A liquid-level probe enters a drone's spray tank from below and needs a threaded seat there, since the tank's HDPE floor is only 3 mm thick. The floor has a 22 mm hole; the probe has an M16 × 1.5 thread 14 mm long and seals under a 22 mm hexagon; around the hole a circle 60 mm across is free, and 20 mm below the floor. The joint must stay tight for years against half a metre of farm chemicals, through vibration and the tightening of the probe, and 1,000 tanks are built a year.

A thread in a 3 mm wall would hold two turns, so the port adds depth. It is HDPE like the tank, which lets it be spin-welded into the floor without glue or a seal. At 1,000 a year it is turned from rod and needs no mould.

A flange 32 mm across lies under the floor. Against the 22 mm hole it leaves a weld ring of π/4 × (32² - 22²) = 424 mm². A spigot of 21.6 mm fills the hole through the full wall and centres the part while it spins.

The body hangs 12 mm below the floor. With the spigot that makes 15 mm of M16 thread, so all 14 mm of the probe's thread engage. Round the thread the body is 8 mm thick, which suits a soft plastic that has to take a spanner's torque. Its lower face is flat to 30 mm across, and the probe's seal bears there under the hexagon.

The model, in CadQuery:

```python
"""Tank port. Tapped M16 x 1.5."""

import cadquery as cq

TANK_WALL = 3
TANK_PORT_D = 32
TANK_PORT_H = 12
TANK_HOLE_D = 22

bore = 16
hole = TANK_HOLE_D
d = TANK_PORT_D
height = TANK_PORT_H

spigot = hole / 2 - 0.2

result = (
    cq.Workplane("XY")
    .circle(d / 2)
    .extrude(-height)
    .edges("<Z")
    .chamfer(1)
    .faces(">Z")
    .workplane()
    .circle(spigot)
    .extrude(TANK_WALL)
    .faces(">Z")
    .workplane()
    .hole(bore)
)
```
